Inside a robot's forearm a 25 mm steel tube turns at up to 2,300 rpm to drive the wrist. When the wrist is taken off, the tube's front end must stay centred and in place. Design what holds it.

Datum: the floor of a 100 H7 bore, 12 mm deep, in the forearm's front face. Inside the floor the forearm is open to 94 mm.

- The tube runs in a 6005 ball bearing (25 x 47 x 12), 3 mm forward of the datum. Circlips on the tube hold the inner ring, and the one behind needs a 33 mm opening.
- This part must also locate the outer ring both ways.
- The wrist's spigot fills the bore from 6 mm forward of the datum; inside it there is a 90 mm hole.
- Load: from the weight of the shafts and their gears, some 20 N across the axis, or 50 N along it when the forearm points straight down.
- 400 a year.

With 50 N at most to carry, the shape follows from the room. The wrist's spigot leaves 6 mm of the bore, so the flange is 5.5 mm thick. It measures 100.04 mm, presses into the H7 bore against the floor and needs no screws. But with the wrist off and the forearm straight down, the 50 N pull it forward, away from the floor, and only the rim's grip holds it. In the largest H7 bore, 100.035 mm, just 0.005 mm of interference is left, and the turning marks can use that up. So the rim goes in with retaining compound: on its 1,570 mm², a bond of only 1 N/mm² holds 1,570 N. In front of it the hub can use the 90 mm hole; 62 mm outside is enough.

The bearing seat is 46.99 mm. Behind it a 3 mm lip with a 42 mm opening stops the outer ring and lets the tube's circlip through. In front, a groove for a 47 mm bore circlip starts 15 mm from the back, right at the bearing's face. The hub ends at 20 mm, which leaves about 3 mm of metal ahead of the groove.

I turn it from 6061-T6 bar. Seat and rim are both round about one axis, and aluminium matches the forearm's expansion.

CAD program (FreeCAD, mm):

```python
"""Shaft support."""

import FreeCAD as App
import Part
from FreeCAD import Vector

PRESS = 0.02  # interference of the rim in its bore, on the radius
BEARING_FIT = 0.01  # shafts over, and seats under, a ball bearing's size


def turned(profile):
    """Revolves a closed (radius, z) profile about the frame's z."""
    points = [Vector(r, 0, z) for r, z in profile]
    face = Part.Face(Part.makePolygon(points + points[:1]))
    return face.revolve(Vector(0, 0, 0), Vector(0, 0, 1), 360)


BEARINGS = {"6005": (25, 47, 12)}
CIRCLIPS = {47: (1.75, 49.5)}


def circlip_groove(d, z):
    """The groove that begins at z: diameter, from, to."""
    t, groove = CIRCLIPS[d]
    return groove, z, z + t + 0.1


DRUM_PILOT = 100
SUPPORT_LIP, SUPPORT_SEAT = 3, (BEARINGS["6005"][1] - BEARING_FIT) / 2
SUPPORT_CLIP = SUPPORT_LIP + BEARINGS["6005"][2]

# its outside and its bore as (radius, z), both from below
outside = [
    (DRUM_PILOT / 2 - 0.5, 0),
    (DRUM_PILOT / 2 + PRESS, 0.5),
    (DRUM_PILOT / 2 + PRESS, 5.5),
    (31, 5.5),
    (31, 19.5),
    (30.5, 20),
]
groove, low, high = circlip_groove(47, SUPPORT_CLIP)
inside = [
    (21, 0),
    (21, SUPPORT_LIP),
    (SUPPORT_SEAT, SUPPORT_LIP),
    (SUPPORT_SEAT, low),
    (groove / 2, low),
    (groove / 2, high),
    (SUPPORT_SEAT, high),
    (SUPPORT_SEAT, 19.5),
    (24, 20),
]

result = turned(inside + outside[::-1])
Part.show(result)
```
